A telescopic stay ends the swing of the machine's lower front door at 100°. I need the piece on the door that the stay pulls on.

The datum is the door's lower edge and the inner face of its 1.5 mm steel skin. The stay's stud stands upright, 12.5 mm in from the skin and 149 mm from the hinge axis. Its shoulder bears downward at 11.5 mm above the lower edge, with 6 mm of M6 thread below. The door's bottom flange fills the lowest 1.5 mm, so everything must fit between the two heights.

If someone leans on the open door with 50 N at its latch, the stay pulls with about 290 N, horizontally, 10 mm above the shoulder. The door is painted after fabrication. Quantity: 200 a year.

Ten millimetres of height are free, and the stud brings 6 mm of thread. A flat plate 6 mm thick uses the whole thread and leaves 4 mm above the door's flange. It is laser-cut from mild steel, tapped M6, and welded to the door's skin before painting.

The edge on the skin is 50 mm long, to spread the pull along thin sheet. The plate reaches 21.5 mm in, which leaves 9 mm beyond the stud's axis, and its two free corners are rounded to 8 mm.

The pull acts 13 mm above the plate's middle: 290 x 13 = 3.8 N m. Across the welded edge the plate has 50 x 6² / 6 = 300 mm³, so it sees 13 MPa. The plate is far from its limit; the door's skin is the softer member, which is why the weld is long rather than the plate thick.

The model, in build123d:

```python
"""Stay lug. The origin lies on the stud's axis, at the plate's underside, 5.5 mm above the door's lower edge; z points up, and the skin's inner face is at y = -12.5."""

from build123d import *

def middle(span):
    return (span[0] + span[1]) / 2


def length(span):
    return span[1] - span[0]


DEPTH = 1512
SHEET = 1.5
SKIN_Y = DEPTH / 2
LUG_T = 6
STAY_HEAD = (-257, -742)
UP = Rot(0, 0, 0)
CUT = Mode.SUBTRACT


def outline(points, plane=Plane.XY):
    """A sketch through corners (u, v), or (u, v, radius) where they are rounded."""
    with BuildSketch(plane) as sketch:
        Polygon(*[p[:2] for p in points], align=None)
        for radius in {p[2] for p in points if len(p) > 2 and p[2]}:
            fillet([sketch.vertices().sort_by_distance(p[:2])[0] for p in points if p[2:] == (radius,)], radius)
    return sketch.sketch


def prism(points, axis, span, mode=Mode.ADD):
    """Extrudes an outline along an axis; its corners are (y, z), (x, z) or (x, y)."""
    plane, way = {"X": (Plane.YZ, Vector(1, 0, 0)), "Y": (Plane.XZ, Vector(0, 1, 0)), "Z": (Plane.XY, Vector(0, 0, 1))}[axis]
    extrude(outline(points, Plane(way * span[0], plane.x_dir, plane.z_dir)), length(span), dir=way, mode=mode)


def rod(d, span, places=(UP,), mode=Mode.ADD):
    """Cylinders along the z of each place."""
    with Locations(*[place * Pos(0, 0, middle(span)) for place in places]):
        Cylinder(d / 2, length(span), mode=mode)


def bore(d, span, places=(UP,)):
    rod(d, span, places, CUT)


skin = SHEET - SKIN_Y - STAY_HEAD[1]
with BuildPart() as part:
    prism([(-25, skin), (25, skin), (25, 9, 8), (-25, 9, 8)], "Z", (0, LUG_T))
    bore(6, (0, LUG_T))

result = part.part
```
